Between the gear and the motor of a wrist drive sits a partition that holds the rotor's front bearing and keeps grease out of the motor. An arm has three; we build 200 arms a year.

Distances run rearward from the gear's mounting face. The gear has a 56 mm pilot bore, 2 mm deep, and a 79 mm flange. The motor housing's face is at 3.5 mm and has a 60 mm bore. Eight M3 and four further M3 screws, and a 3 mm dowel, pass through on a 72 mm circle. The twelve screws are 30° apart, and the dowel is midway between two of them.

The bearing is 20 × 32 × 7 mm, from 3.5 to 10.5 mm. In front of it goes a 20 × 32 × 4 mm shaft seal, which may stand 1.5 mm into the gear. The windings begin at 7 mm and leave a 41 mm bore. The rotor begins at 12 mm.

The gear's cam pushes the shaft with up to 100 N, either way.

Gear, bearing and motor must share one axis, so the shield is turned from 6061-T6 with a locating spigot on each side: 55.98 mm into the gear and 59.96 mm into the motor housing.

One 31.99 mm bore, open to the gear's side, takes first the bearing and then the seal. The thrust acts both ways, so the bearing's outer ring is held both ways. Behind it is a lip 1 mm thick; 100 N over π × 32 × 1 mm² shears it at 1 MPa. In front, a groove 0.7 mm wide and 0.5 mm deep takes a spiral retaining ring.

The 3.5 mm plate is thinner than the bearing, so a boss 37 mm across carries the seat back between the windings. It ends 0.5 mm before the rotor.

The seal closes the shaft but not the flange. An O-ring groove 1.15 mm deep in the gear's side, inside the screw circle, does that.

The model, in CadQuery:

```python
"""End shield 17. The gear's mounting face is at z = -24.5, and +Z points forward, from the motor to the gear."""

import cadquery as cq

LEAD_IN = 0.5
BEARING_FIT = 0.01
SLIP = 0.04  # play of a pilot, and of a seat that is bonded with retaining compound
CLOSE = 0.02
CLEARANCE = 3.4  # M3, for the mounting screws and the tie screws

flange = 79
circle = 72
nose_length = 26
spline_length = 10
cup = 42
stator = 60
journal = 20
bearing = 32

Z_OUTPUT = 12.5
SHIELD_PLATE = 3.5
PILOT_HEIGHT = 1.5
BEARING_WIDTH = 7
BEARING_LIP = (1.5, 1)  # behind the front bearing: height, thickness
RING_GROOVE = 0.7
BORE_GROOVE = 0.5
CORD, CORD_GROOVE = 1.5, (2, 1.15)  # O-ring, and the width and depth of its groove
DOWEL_LOOSE = 3.05

pilot = cup + 14
z_spline = Z_OUTPUT - 1 - nose_length
z_gear = z_spline - spline_length
z_flange = z_gear - SHIELD_PLATE


def corners(profile):
    """The (radius, z) corners of a profile of (diameter, z) or (diameter, z, chamfer)."""
    points = [cq.Vector(p[0] / 2, p[1]) for p in profile]
    out = []
    for k, (p, given) in enumerate(zip(points, profile)):
        neighbours = (points[k - 1], points[(k + 1) % len(points)])
        out += [p + (n - p).normalized() * given[2] for n in neighbours] if len(given) > 2 else [p]
    return [(round(p.x, 4), round(p.y, 4)) for p in out]


def ring(bore, outside, z0, z1):
    """A plain ring."""
    return cq.Workplane("XY", origin=(0, 0, z0)).circle(outside / 2).circle(bore / 2).extrude(z1 - z0)


# One bore from the gear's side takes the front bearing, its retaining ring and the seal; the lip behind takes the cam's rearward thrust.
front, spigot, seat = z_gear + PILOT_HEIGHT, z_flange - 2.5, z_flange - BEARING_WIDTH
bore, lip, end = bearing - BEARING_FIT, bearing - 2 * BEARING_LIP[0], seat - BEARING_LIP[1]
shield_profile = [
    (bore, front, LEAD_IN), (pilot - CLOSE, front, LEAD_IN), (pilot - CLOSE, z_gear),
    (flange, z_gear, LEAD_IN), (flange, z_flange, LEAD_IN),
    (stator - SLIP, z_flange), (stator - SLIP, spigot, LEAD_IN),
    (bearing + 5, spigot), (bearing + 5, end, LEAD_IN), (lip, end, 0.2), (lip, seat), (bore, seat),
]

bore_groove = bearing + 2 * BORE_GROOVE  # diameter of the groove for the retaining ring before the front bearing's outer ring
gear_cord = pilot + 4  # bore of the O-ring between gear and shield

shield = (
    cq.Workplane("XZ")
    .polyline(corners(shield_profile))
    .close()
    .revolve(360, (0, 0, 0), (0, 1, 0))
    .cut(ring(journal, bore_groove, z_flange, z_flange + RING_GROOVE))
    .cut(ring(gear_cord + CORD - CORD_GROOVE[0], gear_cord + CORD + CORD_GROOVE[0], z_gear - CORD_GROOVE[1], z_gear))
)

# Mounting screws and tie screws share the circle with a dowel
gear_face = cq.Workplane("XY", origin=(0, 0, z_gear))
result = (
    shield.copyWorkplane(gear_face)
    .polarArray(circle / 2, 15, 360, 12)
    .hole(CLEARANCE, SHIELD_PLATE)
    .copyWorkplane(gear_face)
    .pushPoints([(circle / 2, 0)])
    .hole(DOWEL_LOOSE, SHIELD_PLATE)
)
```
